Middle section of a model servo's case, carrying motor, gears and angle sensor. Datum: centre in plan, z from the servo's underside; axes vertical at x = 0.

- Covers meet it at z 5.5 and 26.5. Screws: 2 mm, at (±7.6, ±17.75). Upper cover's dowels: 3.4 x 1.6, round the +7.6 screws.
- Motor, y 10.15: can 17 x 17.5, face z 21.8, boss 5, locating hole 1.6 at x 5.5; pinion 4.1, to z 26.4.
- First wheel, y 0.85: 15.7 across, z 24.85 to 26.05. Pin bush 3.6 x 1.7, top z 24.55.
- Bell gear over the motor: 8 inside, z 26.45 to 30.9, on a fixed 2 mm pin from z 28.7.
- Output bearing, y -10.15: bore 6, underside z 28.3, 280 N.
- Sensor below it: face z 18, neck 5, shaft 3, ears 13.2 apart.
- Board top z 3.6; lead boot 5.7 wide, to z 5.65, at -y.
- Frame opening 41 x 20.7.
- -10 to 55 °C; 100,000 yearly.

Everything hangs on one deck, so the part is an open tube with a 1.4 mm deck across it, cored from both sides. Injection-moulded PBT-GF30 gives the stiffness, with 1.3 mm walls below the deck and 0.5° of draft outside.

The bell's pin stands directly above the motor pinion. A tower 6.9 mm across at its top bridges the pinion and holds the pin. Its window lets the first wheel reach in, and runs down through the deck so that the lower core can form it.

The output bearing sits on a 5.98 mm spigot on a 7.2 mm post. The first wheel comes within 3.2 mm of the output axis, so the post has a flat at 2.8 mm. Its foot is blended by 1.5 mm, because 280 N at 5.15 mm bends it to about 47 MPa.

Ribs 1.2 mm thick stiffen the deck under the post. A peg in the motor's locating hole fixes which way round it goes. The far screw columns are hollowed for the can.

The model, in CadQuery:

```python
"""Middle case."""

from math import radians, tan
import cadquery as cq

LENGTH = 40.5
WIDTH = 20.2
DRAFT, CORNER_R, EDGE_R = 0.5, 0.5, 0.2
LOWER_SEAM = 5.5
UPPER_SEAM = 26.5
SCREW_X = 15.2
SCREW_Y = 35.5
BOOT_Z = 4.4
SLEEVE_W = 5.7


class Teeth:
    def __init__(self, module, count, shift, topping=0):
        self.module = module
        self.count = count
        self.shift = shift
        self.topping = topping

    @property
    def tip_d(self):
        return self.module * (self.count + 2 * (1 + self.shift - self.topping))


SHIFT = 0.4
TOPPING = 0.1
MOTOR_PINION, FIRST_WHEEL = Teeth(0.3, 11, SHIFT, TOPPING), Teeth(0.3, 51, -SHIFT)
OUTPUT_CENTRES = 11
OUTPUT_Y = -(LENGTH - WIDTH) / 2
CENTRE_Y = OUTPUT_Y + OUTPUT_CENTRES
MOTOR_Y = CENTRE_Y + MOTOR_PINION.module * (MOTOR_PINION.count + FIRST_WHEEL.count) / 2
PIN_D, CENTRE_PIN_L, TOWER_PIN_L = 2, 13.8, 7.8
PRESS = 0.02
LEAD_IN = 0.3
BUSH_D = 3.6
BUSH_L = 1.7
BUSH_BOSS_D = 5.8
BUSH_PROUD = 0.15
PIN_TOP = 36.5
BEARING_BORE = 6
OUTPUT_Z = 28.3
WALL = 1.3
COVER_WALL = 1.1
INSIDE_R = 0.4
LIP_T = 0.5
LIP_H = 0.6
LIP_PLAY = 0.08
LIP_END = 0.3
DOWEL_D = 3.4
DOWEL_L = 1.6
SOCKET_SLOT = 0.2
SOCKET_COLUMN_R = 2.5
SCREW_WAIST = 15
COLUMN_R = 2.2
SCREW_HOLE_D = 2.3
PILOT_D = 1.75
PILOT_TIP_ROOM = 0.6
DECK_UNDER, DECK_TOP, DECK_RIB_T, MOTOR_SEAT_D = 23, 24.4, 1.2, 10
GEAR_ROOM = 0.2
PLASTIC_PRESS = 0.04
PILOT_PLAY = 0.02
SEAT_LEAD = 0.15
POST_D, POST_L, POST_BORE, POST_FLAT, POST_FOOT_R, FLAT_FOOT_R = 7.2, 2.3, 3.6, 2.8, 1.5, 0.6
TOWER_D, WINDOW_W, TOWER_DRAFT, TOWER_ROOF, WINDOW_TOP, TOWER_TOP = 6.9, 7.3, 3, 27.6, 28.2, 30.8
CRADLE_T, CRADLE_Z, CRADLE_END, GLUE_GAP = 1.1, 13, 3.3, 0.12
PEG_X = 5.5
PEG_D = 1.5
PEG_L = 1
PEG_BOSS_D = 2.4
LEDGE_X, LEDGE_Y, LEDGE_T = 6.8, -14.1, 1.2
NECK_L = 1.4
NOTCH_H = 2.5
MOTOR_D = 17
MOTOR_L = 17.5
MOTOR_Z = 21.8
MOTOR_BOSS_D = 5
MOTOR_TAIL_H = 0.7
POT_Z = 18
POT_BUSH_D = 5
POT_BUSH_H = 2.5
POT_EAR_PITCH = 13.2
POT_EAR_T = 1
POT_SCREW_L = 6
POT_COLLAR_D = 7.4
BOARD_TOP = MOTOR_Z - MOTOR_L - MOTOR_TAIL_H
DOWELS = [(SCREW_X / 2, -SCREW_Y / 2), (SCREW_X / 2, SCREW_Y / 2)]


def level(start, end, x=0, y=0):
    """A workplane at the height start that faces the height end."""
    return cq.Workplane(cq.Plane((x, y, start), (1, 0, 0), (0, 0, end - start)))


def outline(z, wall=0):
    """Width and length of the case at a height, less a wall all round."""
    inset = (z - LOWER_SEAM) * tan(radians(DRAFT)) + wall
    return WIDTH - 2 * inset, LENGTH - 2 * inset


def drafted_block(width, length, start, end, angle=DRAFT, x=0, y=0, corner_r=0):
    """A block from one height to another, sized at the first; its sides lean in by the angle."""
    if angle < 0:  # drawn from its larger end
        growth = abs(end - start) * tan(radians(-angle))
        far_r = corner_r + growth if corner_r else 0
        return drafted_block(width + 2 * growth, length + 2 * growth, end, start, -angle, x, y, far_r)
    profile = cq.Sketch().rect(width, length)
    if corner_r:
        profile = profile.vertices().fillet(corner_r)
    return level(start, end, x, y).placeSketch(profile).extrude(abs(end - start), taper=angle)


def drafted_round(diameter, start, end, angle=DRAFT, x=0, y=0):
    """A round from one height to another, sized at the first; its side leans in by the angle."""
    height = abs(end - start)
    far_r = diameter / 2 - height * tan(radians(angle))
    cone = cq.Solid.makeCone(diameter / 2, far_r, height, cq.Vector(x, y, start), cq.Vector(0, 0, end - start))
    return cq.Workplane(obj=cone)


def corner_blocks(radius, start, end, angle=-DRAFT):
    """Four blocks that fill the case's corners, each rounded about its screw."""
    block = drafted_block(4 * radius, 4 * radius, start, end, angle, corner_r=radius).val()
    places = cq.Workplane("XY").rarray(SCREW_X + 2 * radius, SCREW_Y + 2 * radius, 2, 2)
    return places.eachpoint(lambda loc: block.moved(loc))


def seat(diameter, depth, y, z, way):
    """A plain seat with a lead-in, to be cut upward (way 1) or downward (-1)."""
    mouth, direction = cq.Vector(0, y, z), cq.Vector(0, 0, way)
    plain = cq.Solid.makeCylinder(diameter / 2, depth, mouth, direction)
    lead = cq.Solid.makeCone(diameter / 2 + SEAT_LEAD, diameter / 2, LEAD_IN, mouth, direction)
    return cq.Workplane(obj=plain.fuse(lead))


def pilot(x, y, mouth, tip, mouth_d=SCREW_HOLE_D):
    """Pilot hole with a lead-in, to be cut upward for a screw that ends at the height tip."""
    lead = cq.Solid.makeCone(mouth_d / 2, PILOT_D / 2 - EDGE_R, LEAD_IN + EDGE_R, cq.Vector(x, y, mouth))
    return drafted_round(PILOT_D, mouth, tip + PILOT_TIP_ROOM, x=x, y=y).union(cq.Workplane(obj=lead))


def tower_window():
    """Where the first wheel reaches in under the tower's roof; it goes down through the deck, so that the lower core forms it."""
    front, back = MOTOR_Y - WINDOW_W / 2, CENTRE_Y + FIRST_WHEEL.tip_d / 2 + GEAR_ROOM
    return drafted_block(WINDOW_W, back - front, WINDOW_TOP, MOTOR_Z, -TOWER_DRAFT, y=(front + back) / 2)


def make_middle_case():
    rebate, mid_wall = LIP_H + GEAR_ROOM, outline(DECK_UNDER, WALL / 2)[0] / 2
    case = drafted_block(WIDTH, LENGTH, LOWER_SEAM, UPPER_SEAM, corner_r=CORNER_R)

    # Rooms under and over the gear deck, each with the rebate for a cover's lips
    for seam, deck, cover_wall, column_r, way in (
        (LOWER_SEAM, DECK_UNDER, WALL, COLUMN_R, 1),
        (UPPER_SEAM, DECK_TOP, COVER_WALL, SOCKET_COLUMN_R, -1),
    ):
        room = drafted_block(*outline(seam, WALL), seam, deck).cut(corner_blocks(column_r, seam, deck))
        case = case.cut(room.faces(">Z" if way > 0 else "<Z").edges().fillet(INSIDE_R))
        lips = drafted_block(*outline(seam, cover_wall - LIP_T - LIP_PLAY), seam, seam + way * rebate, 0)
        case = case.cut(lips.cut(corner_blocks(column_r + LIP_END, seam, seam + way * rebate, 0)))

    # The far screw columns are hollowed for the motor's can
    pocket_d = MOTOR_D + 2 * GLUE_GAP
    case = case.cut(drafted_round(pocket_d, MOTOR_Z, LOWER_SEAM, -DRAFT, y=MOTOR_Y))

    # Motor seat with its ribs, the peg that clocks the motor, and the curved wall of its pocket
    motor_seat = drafted_round(MOTOR_SEAT_D, DECK_UNDER, MOTOR_Z, y=MOTOR_Y).intersect(
        drafted_block(MOTOR_D, MOTOR_D, DECK_UNDER, MOTOR_Z, y=MOTOR_Y - DECK_RIB_T + MOTOR_D / 2)
    )
    peg = (
        cq.Workplane("XY", origin=(PEG_X, MOTOR_Y, MOTOR_Z))
        .circle(PEG_D / 2)
        .extrude(-PEG_L)
        .faces("<Z")
        .chamfer(LEAD_IN)
    )
    cradle = (
        drafted_round(pocket_d + 2 * CRADLE_T, DECK_UNDER, CRADLE_Z, y=MOTOR_Y)
        .union(drafted_block(2 * mid_wall, 4 * CRADLE_END, DECK_UNDER, CRADLE_Z, y=MOTOR_Y))
        .cut(drafted_round(pocket_d, DECK_UNDER, CRADLE_Z, -DRAFT, y=MOTOR_Y))
        .intersect(drafted_block(2 * WIDTH, MOTOR_D, DECK_UNDER, CRADLE_Z, y=MOTOR_Y - CRADLE_END - MOTOR_D / 2))
    )
    case = (
        case.union(motor_seat)
        .union(drafted_block(2 * mid_wall, DECK_RIB_T, DECK_UNDER, MOTOR_Z, y=MOTOR_Y))
        .union(drafted_block(DECK_RIB_T, 2 * mid_wall, DECK_UNDER, MOTOR_Z, y=MOTOR_Y))
        .union(drafted_round(BUSH_BOSS_D, DECK_UNDER, MOTOR_Z, y=CENTRE_Y))
        .union(drafted_round(PEG_BOSS_D, DECK_UNDER, MOTOR_Z, x=PEG_X, y=MOTOR_Y))
        .union(peg)
        .union(cradle)
    )

    # Tower over the motor pinion, open toward the first wheel, with the socket of the second gear's pin
    case = (
        case.union(drafted_round(TOWER_D, TOWER_TOP, DECK_TOP, -TOWER_DRAFT, y=MOTOR_Y))
        .cut(drafted_round(MOTOR_BOSS_D + PILOT_PLAY, MOTOR_Z, TOWER_ROOF, y=MOTOR_Y))
        .cut(tower_window())
        .cut(seat(PIN_D - PRESS, TOWER_TOP - PIN_TOP + TOWER_PIN_L, MOTOR_Y, TOWER_TOP, -1))
    )

    # Post of the lower bearing, blended into the deck; a flat lets the first wheel by
    pilot_end = (
        cq.Workplane("XY", origin=(0, OUTPUT_Y, OUTPUT_Z))
        .circle((BEARING_BORE - PILOT_PLAY) / 2)
        .extrude(POST_L)
        .faces(">Z")
        .chamfer(LEAD_IN)
    )
    flat = (
        drafted_block(
            POST_D + 2 * POST_FOOT_R, POST_D / 2, OUTPUT_Z + POST_L, DECK_TOP, y=OUTPUT_Y + POST_FLAT + POST_D / 4
        )
        .faces("<Z")
        .edges()
        .fillet(FLAT_FOOT_R)
    )
    case = (
        case.union(drafted_round(POST_D, OUTPUT_Z, DECK_TOP, -DRAFT, y=OUTPUT_Y))
        .edges(cq.selectors.NearestToPointSelector((0, OUTPUT_Y, DECK_TOP)))
        .fillet(POST_FOOT_R)
        .union(pilot_end)
        .cut(flat)
    )

    # Collar and two screw bosses for the potentiometer, on a cross of ribs that holds the post upright
    ear_x = POT_EAR_PITCH / 2
    bosses = (
        level(DECK_UNDER, POT_Z, y=OUTPUT_Y)
        .moveTo(mid_wall, -COLUMN_R)
        .lineTo(ear_x, -COLUMN_R)
        .threePointArc((ear_x - COLUMN_R, 0), (ear_x, COLUMN_R))
        .lineTo(mid_wall, COLUMN_R)
        .close()
        .extrude(DECK_UNDER - POT_Z, taper=DRAFT)
        .mirror("YZ", union=True)
    )
    rib_l = OUTPUT_CENTRES + mid_wall
    case = (
        case.union(drafted_round(POT_COLLAR_D, DECK_UNDER, POT_Z, y=OUTPUT_Y))
        .union(drafted_block(2 * mid_wall, DECK_RIB_T, DECK_UNDER, POT_Z, y=OUTPUT_Y))
        .union(bosses)
        .union(drafted_block(DECK_RIB_T, rib_l, DECK_UNDER, POT_Z, y=CENTRE_Y - rib_l / 2))
        .cut(drafted_round(POST_BORE, POT_Z, OUTPUT_Z + POST_L, y=OUTPUT_Y))
        .cut(seat(POT_BUSH_D + 2 * PILOT_PLAY, POT_BUSH_H + LEAD_IN, OUTPUT_Y, POT_Z, 1))
    )
    for x in (-ear_x, ear_x):
        case = case.cut(pilot(x, OUTPUT_Y, POT_Z, POT_Z - POT_EAR_T + POT_SCREW_L))

    # Pocket of the centre bush
    case = case.cut(seat(BUSH_D - PLASTIC_PRESS, BUSH_L - BUSH_PROUD, CENTRE_Y, DECK_TOP, -1))
    case = case.cut(
        cq.Workplane("XY", origin=(0, CENTRE_Y, DECK_TOP))
        .circle(SCREW_HOLE_D / 2)
        .extrude(-(DECK_TOP - PIN_TOP + CENTRE_PIN_L))
    )

    # Two ledges that reach down to the board
    for (width, length), end, angle in (
        ((mid_wall - LEDGE_X, COLUMN_R), DECK_UNDER, -DRAFT),
        ((LEDGE_T, LEDGE_T), BOARD_TOP, DRAFT),
    ):
        for side in (-1, 1):
            x, y = side * (LEDGE_X + width / 2), LEDGE_Y - length / 2
            case = case.union(drafted_block(width, length, LOWER_SEAM + rebate, end, angle, x, y))

    # Ways of the case screws, cored from both ends
    for seam in (LOWER_SEAM, UPPER_SEAM):
        core = drafted_round(SCREW_HOLE_D, SCREW_WAIST, seam, -DRAFT).val()
        case = case.cut(cq.Workplane("XY").rarray(SCREW_X, SCREW_Y, 2, 2).eachpoint(lambda loc: core.moved(loc)))

    # Sockets of the cover's dowels, round beside the output and slotted at the far end
    socket_d = DOWEL_D + PILOT_PLAY
    sockets = cq.Workplane("XY", origin=(0, 0, UPPER_SEAM))
    case = case.cut(sockets.pushPoints(DOWELS[:1]).circle(socket_d / 2).extrude(-DOWEL_L - GEAR_ROOM))
    sockets = cq.Workplane("XY", origin=(0, 0, UPPER_SEAM))
    case = case.cut(
        sockets.pushPoints(DOWELS[1:]).slot2D(SOCKET_SLOT + socket_d, socket_d, 90).extrude(-DOWEL_L - GEAR_ROOM)
    )

    # Upper part of the boot's notch
    return case.cut(cq.Workplane("XY", origin=(0, -LENGTH / 2, BOOT_Z)).box(SLEEVE_W, 2 * NECK_L, NOTCH_H))


result = make_middle_case()
```
